A lever-driven cam lifts a band saw's tension rod, so that the blade can be slackened in one swing. This part sits between cam and rod. The rod is vertical, with its axis 23 mm in front of a steel wall.

- Below: a cam 32 mm in diameter with 8 mm throw, its axis square to the wall. It reaches from 0.3 to 38 mm in front of the wall.
- Above: a 51100 thrust bearing (24 mm outside, 9 mm high), its underside 9.1 mm above the raised cam. The rod's 10 mm end projects 4 mm below the bearing.
- Two upright tubes, 64 mm apart and centred on the rod, stand either side.
- A pointer swings 21 mm in front of the rod's axis.
- Load 1,764 N with the cam raised; the part travels 15.5 mm.
- It must not turn with the rod.
- Greased cam, dusty housing. 1,500 a year.

The cam needs a flat to push on, and the rod needs a bearing seat that does not turn. One block, milled from S235 and blackened, gives both.

It is 63 mm wide, 0.5 mm less than the gap at each tube, so the tubes guide it and stop it turning. It is 38.8 mm deep and covers the cam's whole width. The raised cam then presses with about 48 N/mm, and 0.418 x √(48 x 210,000 / 16) gives a contact pressure of about 330 MPa if evenly spread, which mild steel bears at this slow, greased movement. As the cam turns, its contact wanders 8 mm sideways, still under the 24 mm bearing.

The bearing sits in a pocket 24.05 mm wide and 4 mm deep. The pocket centres it and leaves 9.1 mm of steel below. An 11 mm blind hole, 5 mm deep, clears the rod's end by 1 mm, so the load passes through the balls and not through the tip. The underside stays unbroken for the cam.

The part in CadQuery (millimetres):

```python
"""Lifting shoe."""

from math import radians, sin
import cadquery as cq

CLEAR = {4: 4.5, 5: 5.5, 6: 6.6, 8: 9, 10: 11, 12: 13}  # clearance holes
BACK_IN = -17
ROD_Y = -40
ROD_FOOT = 1465
SLIDE_HALF = 31.5
SHOE_FRONT = -16
THRUST_SEAT = 24.05
THRUST_H = 9
THRUST_SUNK = 4
RELEASE_Z = 1423
CAM_D = 32
CAM_THROW = 8
CAM_ANGLE = 82
SHOE_Z = RELEASE_Z + CAM_THROW * sin(radians(CAM_ANGLE)) + CAM_D / 2
ROD_TAIL = 13

SLIDE_BACK, SHOE_SEAT = BACK_IN - 0.2 - ROD_Y, ROD_FOOT - THRUST_H - SHOE_Z

result = (
    cq.Workplane("XY", origin=(0, SHOE_FRONT, 0))
    .box(2 * SLIDE_HALF, SLIDE_BACK - SHOE_FRONT, SHOE_SEAT + THRUST_SUNK, centered=(True, False, False))
    .edges("|Z")
    .fillet(2)
    .faces(">Z")
    .workplane(origin=(0, 0, 0))
    .cboreHole(CLEAR[10], THRUST_SEAT, THRUST_SUNK, depth=THRUST_SUNK + ROD_TAIL + 1 - THRUST_H)
)
```
